One pipe collects the warmed water of a door coil; 2,000 a year. Datum: x from the door's outer face inward, y from its middle, z up, in mm.

**Inlets.** Thirteen 9.8 mm tubes arrive along y at x = 105 and end at y = -281, at z = 315, 375, 435, 615, 675, 855, 915, 1,095, 1,155, 1,335, 1,395, 1,575 and 1,635. A fourteenth, at z = 1,815, comes through a bush 22.7 mm across and 6 mm long, whose outer face is at y = -239.5.

**Outlet.** A socket of 25.1 mm bore, 12 mm deep, opens at x = 90, y = -170, z = 176 and faces -y.

**Vent.** An 8 mm valve stub stands upright at y = -253, at the top.

**Room.** Tube bends reach y = -268, and wider ones y = -283 around x = 75; a latch pocket begins at y = -303.5, and the back panel is at x = 120.

Treated water, 30 L/min at 6.9 bar; walls bear three times that. Copper or stainless only. Joints are brazed.

A single bent copper tube, 25 x 1.2 mm, does the whole job without elbows. The socket sets its outside. The 22.6 mm bore keeps the water at 1.25 m/s.

The upright part stands at y = -288, between the tube bends and the pocket. At the top it turns toward the coil, and its mouth is reamed to 22.8 mm for the bush. At the foot it leans from x = 105 to 90 and turns along y into the socket. All bends have a 40 mm centreline radius.

The thirteen holes are drilled in a jig after bending, at 9.9 mm for a 0.05 mm brazing gap. They go through one wall only. The lowest is about 20 mm clear of the bend below it, so it is drilled in round tube.

The vent's 8.1 mm hole is in the upper side of the top turn, where air gathers.

Between holes the wall carries 0.69 x 22.6 / 2.4 x 60/50 = 8 MPa, or 23 MPa at three times the pressure.

CAD program (OpenSCAD, mm):

```openscad
// Return header.

$fn = 96;
eps = 0.01;

SKIN = 1.5;
TUBE_PITCH = 60;
ROW_PITCH = 20;
ROWS = 4;
COIL_X = 35;
COIL_Z = 300;
HEAD_Y = -220;
FIN_HOLE = 9.8;
PACK_H = 180;
PACKS = 9;
COIL_TOP = COIL_Z + PACKS * PACK_H;
ROW_X = [for (row = [0 : ROWS - 1]) COIL_X + ROW_PITCH * (row + 0.5)];
RUNS = [
    for (z = [COIL_Z + TUBE_PITCH * 7 / 4 : TUBE_PITCH : COIL_TOP - 1])
        [for (row = [0 : ROWS - 1]) [ROW_X[row], z - row * TUBE_PITCH / 2]]
];
CROSSED = [for (n = [3 : len(RUNS) - 2]) if (n % 4 == 0 || n % 4 == 3) n]; // these lead on to the run two below: 14 circuits in all
TAPPED = [for (n = [0 : len(RUNS) - 2]) if (len(search(n, CROSSED)) == 0) n];
BRAZE_GAP = 0.1;
HEADER_D = 25;
HEADER_WALL = 1.2;
HEADER_R = 40;
HEADER_Y = -288;
REDUCER_Y = HEAD_Y - SKIN - 18; // a bush in the header's reamed mouth
REDUCER_L = 6;
REDUCER_SEAT = 22.8;
VENT_Y = -253;
FOOT_L = 130;
LEAN_H = 110;
RETURN_FOOT = [90, 176];
VALVE_D = 8;

LEG_HOLE = FIN_HOLE + BRAZE_GAP;
row = ROWS - 1;
foot = RETURN_FOOT;
x = RUNS[len(RUNS) - 1][row][0];
top = RUNS[len(RUNS) - 1][row][1];

// A bend that starts on the x axis and turns toward y.
module bend(d, angle) {
    rotate_extrude(angle = angle)
        translate([HEADER_R, 0])
            circle(d = d);
}

// A straight length along z, lapping into the bends at both ends.
module straight(d, from, to) {
    translate([0, 0, from - eps])
        cylinder(d = d, h = to - from + 2 * eps);
}

// Down from the bush, leaning toward the door's outer face below the coil, then along y into the socket.
// Both open ends run on by over.
module header_path(d, over = 0) {
    lean = atan2(x - foot[0], LEAN_H);
    lean_l = norm([x - foot[0], LEAN_H]);
    reach = HEADER_R * tan(lean / 2);
    lean_top = foot[1] + LEAN_H + reach;

    // mouth
    translate([x, HEADER_Y + HEADER_R - eps, top])
        rotate([-90, 0, 0])
            cylinder(d = d, h = REDUCER_Y - HEADER_Y - HEADER_R + eps + over);
    translate([x, HEADER_Y + HEADER_R, top - HEADER_R])
        rotate([90, 0, -90])
            bend(d, 90);

    // upright
    translate([x, HEADER_Y, 0])
        straight(d, lean_top, top - HEADER_R);
    translate([x - HEADER_R, HEADER_Y, lean_top])
        rotate([-90, 0, 0])
            bend(d, lean);

    // lean and foot
    translate([foot[0], HEADER_Y, foot[1]])
        rotate([0, lean, 0]) {
            straight(d, HEADER_R, lean_l - reach);
            translate([0, HEADER_R, HEADER_R])
                rotate([-90, 0, -90])
                    bend(d, 90);
            translate([0, HEADER_R - eps, 0])
                rotate([-90, 0, 0])
                    cylinder(d = d, h = FOOT_L - HEADER_R + eps + over);
        }
}

module legs() {
    for (n = TAPPED)
        translate([RUNS[n][row][0], HEADER_Y, RUNS[n][row][1]])
            rotate([-90, 0, 0])
                cylinder(d = LEG_HOLE, h = HEADER_D / 2 + 1);
}

module seat() {
    translate([x, REDUCER_Y + eps, top])
        rotate([90, 0, 0])
            cylinder(d = REDUCER_SEAT, h = REDUCER_L + eps);
}

// air leaves the header's top through the valve
module port() {
    translate([x, VENT_Y, top])
        cylinder(d = VALVE_D + BRAZE_GAP, h = HEADER_D);
}

difference() {
    header_path(HEADER_D);
    header_path(HEADER_D - 2 * HEADER_WALL, over = 1);
    legs();
    seat();
    port();
}
```
